Housing for the shoulder joint that swings a robot's arm sideways. z = 0 is the face that seats the gear ring; plus is toward the gear.

Inside:
- gear ring 110 across, held by twelve M5 on a 100 circle, 11.5 deep in your part; the next ring, 114 across, starts at z 7.1
- rotor bearing 26 × 5, close behind the gear
- stator 85 × 17, bonded, from z -8.5 back; its coils stand out 5 at each end, 81 outside and 65.6 inside
- rear plate, 84.9 across, on three radial M3 screws at z -34

Outside:
- the arm's neck fits a 114 cylinder, with M6 screws at z -19.5, 26 to either side
- support bearing, bore 88.9, z -46.5 to -52.85; the fork beside it turns at z -46.5
- a 7 mm cable way at z -40, toward the neck

Gear torque peaks at 484 N m. The motor's heat must get out. 80 a year.

Gear, rotor, stator and support bearing must share one axis, so their seats are turned, and the screw holes follow on the mill. 7075 holds the M5 and M6 threads and leads the stator's heat outward.

The stator goes in from the rear, so the bore stays 85 from its seat to the tail. Length is saved at the front: the rotor bearing sits in a 31 mm boss that stands inside the coils, on a web only 3 mm thick. A 23 mm lip stops the bearing.

A 110 recess, 6.9 deep, centres the gear ring. The main wall is 14.5 mm, which the twelve M5 holes need beside the coil room.

At the tail the support bearing leaves a wall of (88.92 - 85) / 2 = 2 mm. The shoulder in front of it stops at z -46, 0.5 clear of the fork.

Each M6 thread starts on a small spot face, so the drill doesn't wander on the curved side.

CAD program (CadQuery, mm):

```python
"""Barrel housing 32. Housing of a bending joint: it carries a neck on its side and the idle bearing on its tail."""

import math
import cadquery as cq

SUNK = 0.6  # a countersunk head lies this far under a round face
LEAD_IN = 0.5
TIGHT = 0.02
ROTOR_SEAT_D, ROTOR_SEAT_W, SEAT_LIP, LIP_BORE = 26, 5, 1, 23
WALL = ROTOR_SEAT_W + SEAT_LIP  # front bearing boss and rear plate
FRONT_WEB, FRONT_BOSS = 3, 31  # the boss stands inside the coils, which leaves the motor its length
FRONT_SEAT_D = ROTOR_SEAT_D + 0.02  # retaining compound holds the front rotor bearing against the wave generator's thrust, which reverses
RUNNING_GAP = 0.5
PLATE_SCREWS = (30, 150, 270)
RING_SCREWS = 12  # as the gear sets are drilled
BUSH_HOLE = 7

od = 114
spline_d, spline_w = 110, 14
ring_circle, ring_grip = 100, 11.5
motor, stack, coil = 85, 17, 5
idle_d = 88.9
middle, gap = 6.5, 53
neck_m, neck_at = 6, 26
IDLE_W = 6.35

stack_top = -FRONT_WEB - 0.5 - coil
plate = stack_top - stack - coil - 0.5
brake_top = plate - WALL
lip = spline_w / 2 - 0.1
shoulder = middle - gap + RUNNING_GAP
seat = shoulder - RUNNING_GAP
end = seat - IDLE_W

# Spline seat, front wall, coil room and stator seat, from the front to the rear.
housing = (
    cq.Workplane("XZ")
    .polyline([
        (od / 2, lip),
        (spline_d / 2 + 0.3, lip),
        (spline_d / 2, lip - 0.3),
        (spline_d / 2, 0),
        (LIP_BORE / 2, 0),
        (LIP_BORE / 2, -SEAT_LIP),
        (FRONT_SEAT_D / 2, -SEAT_LIP),
        (FRONT_SEAT_D / 2, -WALL + 0.3),
        (FRONT_SEAT_D / 2 + 0.3, -WALL),
        (FRONT_BOSS / 2, -WALL),
        (FRONT_BOSS / 2, -FRONT_WEB),
        ((motor - 3) / 2, -FRONT_WEB),
        ((motor - 3) / 2, stack_top),
        (motor / 2, stack_top),
        (motor / 2, end + LEAD_IN),
        (motor / 2 + LEAD_IN, end),
        ((idle_d + TIGHT) / 2 - LEAD_IN, end),
        ((idle_d + TIGHT) / 2, end + LEAD_IN),
        ((idle_d + TIGHT) / 2, seat),
        ((idle_d + 3) / 2, seat),
        ((idle_d + 3) / 2, shoulder),
        (od / 2 - LEAD_IN, shoulder),
        (od / 2, shoulder + LEAD_IN),
    ])
    .close()
    .revolve(360, (0, 0, 0), (0, 1, 0))
)

# Blind M5 threads: the tap runs two pitches further than the screw, and the drill two more.
thread_d, core_d, pitch = 5, 4.2, 0.8
thread_depth = ring_grip + 2 * pitch
ring = cq.Workplane("XY").polarArray(ring_circle / 2, 180 / RING_SCREWS, 360, RING_SCREWS)
housing = housing.cut(ring.circle(thread_d / 2).extrude(-thread_depth))
ring = cq.Workplane("XY").polarArray(ring_circle / 2, 180 / RING_SCREWS, 360, RING_SCREWS)
housing = housing.cut(ring.circle(core_d / 2).extrude(-thread_depth - 2 * pitch))

# Countersunk M3 screws of the rear plate
for angle in PLATE_SCREWS:
    a = math.radians(angle)
    place = cq.Plane(
        origin=(od / 2 * math.cos(a), od / 2 * math.sin(a), plate - WALL / 2),
        xDir=(0, 0, 1),
        normal=(math.cos(a), math.sin(a), 0),
    )
    housing = (
        housing.copyWorkplane(cq.Workplane(place))
        .pushPoints([(0, 0)])
        .cskHole(3.4, 2.24 * 3 + 2 * SUNK, 90, depth=(od - motor) / 2 + 1)
    )

# Where the screws of a neck enter the barrel.
neck_entry = math.sqrt((od / 2) ** 2 - neck_at ** 2)
neck_z = middle - neck_at
neck_places = [(-neck_at, 0), (neck_at, 0)]
neck_threads = (
    cq.Workplane("YZ", origin=(motor / 4, 0, neck_z))
    .pushPoints(neck_places)
    .circle(neck_m / 2)
    .extrude(neck_entry + 3 - motor / 4)
)

# The spot face that each of a neck's threads starts on; the neck's saddle covers it.
spot_d, spot_depth = neck_m + 1.5, 1.8
neck_spots = (
    cq.Workplane("YZ", origin=(neck_entry - spot_depth, 0, neck_z))
    .pushPoints(neck_places)
    .circle(spot_d / 2)
    .extrude(spot_depth + 3)
)

# Where the cable leaves a barrel for its neck.
lead_exit = max(brake_top - 3, middle - gap + 5)
cable_depth = (od - motor) / 2 + 1
cable_hole = (
    cq.Workplane("YZ", origin=(od / 2 - cable_depth, 0, lead_exit))
    .circle(BUSH_HOLE / 2)
    .extrude(cable_depth + 1)
)

result = housing.cut(neck_threads).cut(neck_spots).cut(cable_hole)
```
